A plug-in relay and a protection module share one coil terminal in a DIN rail socket; this conductor links all three. Datum, in mm: X from the centre plane, Y from the lower end, Z forward from the rear.

- Yearly number: 500,000.
- Current: under 0.2 A at 24 V.
- Terminal: a screw at X 3.75, Y 4.8 bears at Z 16.1 with 1.5 kN. It clamps two 1.5 mm² wires, abreast, on the opposite face.
- Sliding cage round this end: 3.58 wide inside, Y 2.4 to 7.2.
- Contacts: pairs of leaves on opposite faces, 0.76 apart about X 3.75. Module: 3.2 wide at Y 15.8, Z 17 to 19.3. Relay: 4.8 wide at Y 25.5, Z 21.5 to 25.
- Relay push: 10 N rearward, on a rib at Y 24.3 to 25.5, Z 15.24.
- Room: X 0.7 to 6.9; at Y 20, behind Z 16.2.
- Service: -40 to 70 °C.

Current hardly matters here; the clamp and the two contacts set the shape. The part is brass C260 strip, 0.76 mm thick to suit the leaves, stamped and bent in a progressive die and then tinned.

The tongue is 3.4 mm wide, which leaves 0.09 mm a side in the cage. Two solid 1.5 mm² wires measure about 2.8 mm across, so it bears on both.

Beyond the cage a 1.5 mm run is enough: 0.2 A / (1.5 x 0.76 mm) = 0.18 A/mm². The run lies outside the contacts' plane and starts 0.8 mm past the cage, whose wall it would otherwise foul.

Two tabs reach inward and bend forward at X 3.75 as weld pads, 3.2 mm wide for the module and 3.6 mm for the relay. The bends end at Z 16.75, so the module leaves, from Z 17, lie on flat metal. The relay pad's foot lies over the rib, which takes the 10 N.

The part in OpenSCAD (millimetres):

```openscad
// A1 bar.

$fn = 96;

PLAY = 0.1;
COLUMN = 3.75;
COIL_Y = 4.8;
COIL_FACE = 29;
WELL_DEPTH = 4;
COIL_BLADE = 25.5;
MODULE_Y = 15.8;
SCREW_L = 9;
HEAD_SEAT = WELL_DEPTH - PLAY;
TONGUE_DEPTH = HEAD_SEAT + SCREW_L;
RELAY_LEAF_Z = 21.5;
MODULE_LEAF_W = 3.2;
MODULE_LEAF_Z = 17;
BAR_T = 0.76;
BAR_R = 0.65;
TONGUE_W = 3.4;
TONGUE_TIP = 2.4;
LANE_X = COLUMN - TONGUE_W / 2;
RUN_Z = COIL_FACE - TONGUE_DEPTH;  // front face
PAD_LAP = 3.5;
MODULE_LAP = 2.3;
PAD_TOP = RELAY_LEAF_Z + PAD_LAP;
COIL_RUN_X = [5.15, 6.65];
COIL_LINK_Y = [8, 9.8];
COIL_PAD_W = 3.6;
COIL_PADS = [
    [MODULE_Y, MODULE_LEAF_W, MODULE_LEAF_Z + MODULE_LAP],
    [COIL_BLADE, COIL_PAD_W, PAD_TOP]
];  // y, width, top

// A plain block between these faces.
module box(x0, x1, y0, y1, z0, z1) {
    translate([x0, y0, z0])
        cube([x1 - x0, y1 - y0, z1 - z0]);
}

// Points of an arc about c, from angle a0 to a1.
function arc(c, r, a0, a1, n = $fn / 4) =
    [for (i = [0:n]) let (a = a0 + (a1 - a0) * i / n) c + r * [cos(a), sin(a)]];

// The section (x, z) across a coil bar, at a pad that stands in the blade's plane.
module coil_pad_section(top) {
    bend = [COLUMN + BAR_T / 2 + BAR_R, RUN_Z + BAR_R];
    polygon(concat(
        [[COIL_RUN_X[1], RUN_Z]],
        arc(bend, BAR_R, 270, 180),
        [[COLUMN + BAR_T / 2, top], [COLUMN - BAR_T / 2, top]],
        arc(bend, BAR_R + BAR_T, 180, 270),
        [[COIL_RUN_X[1], RUN_Z - BAR_T]]
    ));
}

module bar() {
    back = RUN_Z - BAR_T;
    front = RUN_Z;
    union() {
        box(LANE_X, LANE_X + TONGUE_W, COIL_Y - TONGUE_TIP, COIL_LINK_Y[1], back, front);
        box(COIL_RUN_X[0], COIL_RUN_X[1], COIL_LINK_Y[0], COIL_BLADE, back, front);
        for (pad = COIL_PADS)
            translate([0, pad[0], 0])
                rotate([90, 0, 0])
                    linear_extrude(height = pad[1], center = true)
                        coil_pad_section(pad[2]);
    }
}

bar();
```
